Three of these, stacked with four gaps, form one limb of a 50 Hz choke. The limb stands inside a coil and carries 3.7 mWb peak along its height at rated current, and 1.6 times as much in short overloads.

Measured from the limb's axis:
- yokes close the column above and below, 180 mm apart; each of the four gaps, spacer and glue included, takes 1.3 mm;
- flat tie bars stand front and rear, with their inner faces at 41 mm;
- the coil former's bore is 51 mm wide at its narrowest.

The blocks are lowered between the bars after these are bolted up. Gap faces attract each other with up to 1.3 kN at rated current, pulsing at 100 Hz, and the column must not hum. It gets varnished and baked. Yearly need: 18,000.

Flux runs along the height, so I crop rectangles from 50 mm strip of 0.35 mm grain-oriented steel, with the grain along the height, and stack them front to rear. At 18,000 blocks of some 230 sheets each, a cropping die is the sensible tool.

- Width 50 mm leaves 0.5 mm each side in the bore.
- Depth 81.3 mm is two sheets short of the 82 mm between the tie bars, so the block drops in with 0.35 mm each side.
- Height is (180 - 4 x 1.3) / 3 = 58.27 mm.

The section of 4,065 mm² then works at 0.90 T at rated current and 1.45 T at 1.6 times, which this steel takes.

Nothing clamps the sheets here, and a bolt hole would cost section. So they are squared in a jig and bonded into a solid block, which also keeps them from buzzing under the pulsing pull.

The model, in FreeCAD:

```python
"""Limb block."""

import FreeCAD as App
import Part
from FreeCAD import Vector

LIMB = 50  # width of a limb, height of a yoke
STACK, SHEET_T = 82, 0.35
WINDOW_H = 180
BLOCKS, SPACER_T, GLUE_T = 3, 1.2, 0.05  # four gaps a limb set the inductance; the top spacers are picked on test
GAP = SPACER_T + 2 * GLUE_T
BLOCK_D = STACK - 2 * SHEET_T  # passes between the tie bars
BLOCK_H = (WINDOW_H - (BLOCKS + 1) * GAP) / BLOCKS

block = Part.makeBox(LIMB, BLOCK_D, BLOCK_H, Vector(-LIMB / 2, -BLOCK_D / 2, 0))

result = block
Part.show(result)
```
